- A robot arm that runs away at full speed carries 148 J. This pin, under the arm, meets a fixed block and must stop it.
- Datum: the arm's underside. The arm's floor is 14 mm thick, with an M24 x 1.5 thread through it, 89 mm from the shoulder axis.
- The block's round end, 20 mm across, lies 19 to 44 mm below the underside; the base's top is at 44 mm.
- Contact geometry assumes a pin 20 mm across; it occurs at 140.4° of swing. The blow acts 79.5 mm from the shoulder axis.
- The arm must stand before 144°, where it would touch a hose.
- A bearing ring passes 18 mm from the pin's axis.
- The drive can also lean on the stop with 395 N m; that must do no harm.
- It is fitted from below. 150 a year.

The energy has to go somewhere harmless, so the pin is meant to bend and be replaced. C45, bought quenched and tempered and then turned, yields at 430 MPa in this size and stretches without snapping, if the corner where it bends is rounded. Normalised, it yields near 305 MPa and would let the arm reach the hose.

The 20 mm nose ends 39 mm below the arm, 5 mm clear of the base. It meets the block over 20 mm of height, 15 mm below the 2 mm radius that joins it to the collar, on average. The nose must bend by some 17° just there, and in a sharp corner it might crack. At 430 MPa the full section bends at 20³ / 6 × 430 = 573 N m, or 38 kN. Turning the arm against that takes 3040 N m. But in a runaway the drive may still push with its 395 N m. That leaves 2645 N m, which absorbs 148 J in 3.2°, so the arm stands at 143.6°. Only 0.4° is left before the hose, so it has to be tested. Without the radius the lever would be 17 mm and the force 34 kN; the arm would turn 3.7° and touch the hose at 144.1°. The drive's 395 N m gives only 5.0 kN, or 95 MPa.

A collar, 34 mm wide and 12 mm thick, seats on the arm and steadies the pin; it clears the bearing ring by 1 mm. A relief groove lets the thread run up to the collar. A 10 mm hexagon socket in the nose takes the key from below.

CAD program (CadQuery, mm):

```python
"""Shoulder stop pin."""

import math
import cadquery as cq

LEAD_IN = 0.5  # chamfer of every free corner
RELIEF_W = 3
RELIEF_DEPTH = 1.15
STOP_D = 20
PIN_L, COLLAR_T = 39, 12
PIN_THREAD, PIN_SHANK, PIN_COLLAR_D = 24, 14, 34
BEND_R = 2  # rounds the corner between nose and collar, where the pin bends
PIN_KEY, KEY_PLAY, PIN_SOCKET, PIN_CHIP_ROOM = 10, 0.1, 8, 3  # a hexagon socket in the nose

nose_r, collar_r, thread_r = STOP_D / 2, PIN_COLLAR_D / 2, PIN_THREAD / 2


def hexagon(across_flats):
    r = across_flats / 2 / math.cos(math.pi / 6)
    return [(r * math.cos(k * math.pi / 3), r * math.sin(k * math.pi / 3)) for k in range(6)]


# From the arm's underside, z up: nose, collar and thread.
pin = (
    cq.Workplane("XZ")
    .moveTo(0, -PIN_L)
    .lineTo(nose_r - LEAD_IN, -PIN_L)
    .lineTo(nose_r, -PIN_L + LEAD_IN)
    .lineTo(nose_r, -COLLAR_T - BEND_R)
    .tangentArcPoint((BEND_R, BEND_R), relative=True)
    .lineTo(collar_r - LEAD_IN, -COLLAR_T)
    .lineTo(collar_r, -COLLAR_T + LEAD_IN)
    .lineTo(collar_r, -LEAD_IN)
    .lineTo(collar_r - LEAD_IN, 0)
    # The groove at a turned thread's root, from z up.
    .lineTo(thread_r - RELIEF_DEPTH, 0)
    .lineTo(thread_r - RELIEF_DEPTH, RELIEF_W)
    .lineTo(thread_r, RELIEF_W)
    .lineTo(thread_r, PIN_SHANK - LEAD_IN)
    .lineTo(thread_r - LEAD_IN, PIN_SHANK)
    .lineTo(0, PIN_SHANK)
    .close()
    .revolve(360, (0, 0, 0), (0, 1, 0))
)

nose_end = cq.Workplane("XY", origin=(0, 0, -PIN_L))
chip_room = nose_end.circle(PIN_KEY / 2).extrude(PIN_SOCKET + PIN_CHIP_ROOM)
socket = nose_end.polyline(hexagon(PIN_KEY + KEY_PLAY)).close().extrude(PIN_SOCKET)

result = pin.cut(chip_room).cut(socket)
```
